Tie plates join the upper and lower clamp beams of a transformer core. Where a plate meets a beam, a spacer inside the hollow beam takes the plate's pin and the pull of a bolt.

- Datum: the pin's axis, at the outside of the beam's inner wall, which faces the tie plate.
- The beam is a steel tube 60 mm deep with 5 mm walls. The spacer enters through the inner wall and stops against the inside of the outer wall, 55 mm in.
- The beam's nearest rounded edge begins 27 mm from the axis.
- The pin is 24.4 mm in diameter, stands 5.5 mm into the beam and has a 0.5 mm chamfer at its tip.
- An M10 bolt on the same axis runs from the outer wall into the pin. At 35 N m it pulls 35 / (0.2 × 0.010) = 17.5 kN.
- Jacks and lifting load each pin across its axis with (12 × 4 + 28) / 6 = 12.7 kN, if shared evenly; a two-point lift loads some pins more.
- The tie plate must seat flat on the beam.
- Twelve a unit, 3600 a year.

Two forces meet here: a sideways pull from the pin and an axial squeeze from the bolt. A solid S235 bar takes both and can be welded into the beam. It is sawn 55 mm long, so it fills the tube from the inner wall's outside to the back of the outer wall. The bolt then can't draw the walls together.

The socket is 25 mm in diameter and 7 deep, which leaves 0.3 mm round the pin and 1.5 beyond its tip. The pin bears over about 5 mm: 12,700 / (24.4 × 5) = 104 MPa with even sharing; the two-point lift is to be tested. The bearing lies within the thickness of the beam's wall, so the weld sees mainly shear.

A 35 mm bar leaves 5 mm of wall round the socket. The bolt's squeeze there is 17,500 / 471 mm² = 37 MPa.

The socket's floor is the cone left by the drill, and an 11 mm bore carries on for the bolt. Both are drilled after welding, so weld distortion doesn't shift them. The end is ground flush for the tie plate.

The part in build123d (millimetres):

```python
"""Tie spacer. Pushed through a beam's inner wall against the outer one, welded, and ground flush at z = 0. It takes the tie pin and the bolt's pull."""

import math
from build123d import *

BEAM_W = 60
BEAM_T = 5
PIN_HOLE = 25
TIE_BOLT_M = 10
TIE_SPACER_D, TIE_SPACER_L, PIN_SOCKET_H = 35, BEAM_W - BEAM_T, 7
DRILL_POINT = 0.5 / math.tan(math.radians(59))  # its length, in diameters
CLEAR = {3: 3.1, 5: 5.5, 6: 6.6, 8: 9, 10: 11, 12: 13.5, 16: 17.5}
ON = (Align.CENTER, Align.CENTER, Align.MIN)

with BuildPart() as spacer:
    Cylinder(TIE_SPACER_D / 2, TIE_SPACER_L, align=ON)
    with BuildSketch(Plane.XZ):
        Polygon((0, 0), (PIN_HOLE / 2, 0), (PIN_HOLE / 2, PIN_SOCKET_H), (0, PIN_SOCKET_H + DRILL_POINT * PIN_HOLE), align=None)
    revolve(axis=Axis.Z, mode=Mode.SUBTRACT)
    Hole(CLEAR[TIE_BOLT_M] / 2)

result = spacer.part
```
